A rescue boat is lifted by arched handles on its floats, and each handle is made of two identical halves that meet in the arch's upright middle plane, one turned 180° about the vertical. Design that half. The handle stands on two flat seats, 145 mm apart between centres and at least 46 mm across, in a polyethylene hull. In the middle of each seat is a blind round socket, 31 mm wide at the mouth, inside a 1 mm lead-in chamfer, and 16 mm deep, narrowing by 10° a side to a floor with a 6 mm edge radius; the joint must be permanent and watertight. A gloved hand needs 40 mm of clear height above the seats, and nothing may rise more than 90 mm above them. The whole handle takes 300 N upwards at mid-grip, in sun and salt water. We need 3,600 halves a year.

The joint to the hull decides the material: only polyethylene fuses to polyethylene, so the half is HDPE. At 3,600 a year it is injection moulded, open at the seam, and the two halves are then hot-plate welded.

The grip is 33 mm across with a 3.5 mm wall. Taken as a simple beam, 300 N over 145 mm gives 10.9 N m, and the closed tube's section modulus of 2,170 mm³ brings that to 5 MPa, low enough for a plastic that creeps. The grip's axis runs 60 mm above the seats, which leaves 43.5 mm for the glove. The legs flare to 45 mm soles, so the weld has nearly the whole of a 46 mm seat to bear on, and hollow spigots fill the sockets.

To line up two identical halves, each has a tapered peg 30 mm to one side of the middle and a hollow boss 30 mm to the other. The boss stands 1 mm back from the seam, clear of the joint face.

The hot plate takes about 1 mm off each joint face. Halves moulded flush with the arch's middle plane would give spigots only 29 mm across the seam, 2 mm too thin for their sockets, so the whole joint face stands 1 mm proud of that plane and melts back to it. Peg and boss are placed from the plane itself. The bead that the melt leaves outside is trimmed off before the handle goes into the hull, or the spigots wouldn't enter their sockets.

CAD program (CadQuery, mm):

```python
"""Handle half. A shell that is open in the plane of the arch."""

import math
import cadquery as cq

HANDLE_D, HANDLE_PITCH, HANDLE_BEND, HANDLE_SPLAY = 33, 145, 28, 12  # the hull's two-part mould can't form their eyes: each is two like injection mouldings, hot-plate welded together and into the hull
HANDLE_HIGH = 60
FOOT_D = 45
HANDLE_WALL = 3.5
HANDLE_MELT = 1  # the hot plate takes so much off each half's joint face
SPIGOT_D = 31
SPIGOT_L = 16
SPIGOT_TAPER = 10
SPIGOT_EDGE = 6
PEG_X, PEG_D, PEG_L, PEG_BOSS_D, PEG_PLAY, PEG_DRAFT = 30, 2.8, 6, 7, 0.2, 2  # a peg in each half finds a hollow boss in the other


def cone(d, deep, slope, above=0.0):
    """d across at z = 0 and narrowing downward by slope."""
    r, lean = d / 2, math.tan(math.radians(slope))
    return (
        cq.Workplane("XZ")
        .polyline([(0, above), (r + lean * above, above), (r - lean * deep, -deep), (0, -deep)])
        .close()
        .revolve(360, (0, 0, 0), (0, 1, 0))
    )


def handle_form():
    """An arch over the X axis, with legs that flare to its two soles."""
    r, reach, high = HANDLE_D / 2, HANDLE_PITCH / 2, HANDLE_HIGH
    spigot = cone(SPIGOT_D, SPIGOT_L, SPIGOT_TAPER, above=1).faces("<Z").edges().fillet(SPIGOT_EDGE)

    # the bends run from the legs' upper ends to the straight top
    turn = math.atan2(high, HANDLE_SPLAY)
    tangent = HANDLE_BEND * math.tan(turn / 2)
    top_x = reach - HANDLE_SPLAY - tangent
    mid_x = top_x + HANDLE_BEND * math.sin(turn / 2)
    mid_z = high - HANDLE_BEND * (1 - math.cos(turn / 2))
    end_x = top_x + HANDLE_BEND * math.sin(turn)
    end_z = high - HANDLE_BEND * (1 - math.cos(turn))
    bow = (
        cq.Workplane("XZ")
        .moveTo(-end_x, end_z)
        .threePointArc((-mid_x, mid_z), (-top_x, high))
        .lineTo(top_x, high)
        .threePointArc((mid_x, mid_z), (end_x, end_z))
        .wire()
    )
    start = cq.Plane((-end_x, 0, end_z), (0, 1, 0), (math.cos(turn), 0, math.sin(turn)))
    arch = cq.Workplane(start).circle(r).sweep(bow)

    up = cq.Vector(0, 0, 1)
    for way in (-1, 1):
        sole = cq.Vector(way * reach, 0, 0)
        end = cq.Vector(way * end_x, 0, end_z)
        lean = cq.Vector(-way * math.cos(turn), 0, math.sin(turn))
        waist = sole + (end - sole) * 0.4
        sections = [
            cq.Workplane(cq.Plane(origin, (0, 1, 0), normal)).circle(radius).val()
            for origin, normal, radius in ((sole, up, FOOT_D / 2), (waist, up + lean, r + 1.8), (end, lean, r))
        ]
        arch = arch.union(cq.Workplane(obj=cq.Solid.makeLoft(sections)))
        arch = arch.union(spigot.translate(sole))
    return arch


outside = handle_form()
root = HANDLE_D / 2 - HANDLE_WALL + 0.5
mouth = PEG_D + PEG_PLAY + 2 * PEG_L * math.tan(math.radians(PEG_DRAFT))

# proud of the arch's middle plane, to which it melts back
beyond = cq.Workplane("XZ").workplane(offset=-HANDLE_MELT).rect(400, 400).extrude(-100)
half = outside.solids().shell(-HANDLE_WALL).cut(beyond)

for x, start, d in ((-PEG_X, -PEG_L, PEG_D), (PEG_X, 1, PEG_BOSS_D)):
    peg = (
        cq.Workplane("XZ", origin=(x, -start, HANDLE_HIGH))
        .circle(d / 2)
        .extrude(root - start, taper=-PEG_DRAFT)
    )
    half = half.union(peg)

eye = (
    cq.Workplane("XZ", origin=(PEG_X, 0, HANDLE_HIGH))
    .circle(mouth / 2)
    .extrude(root - 1, taper=PEG_DRAFT)
)
result = half.cut(eye)
```
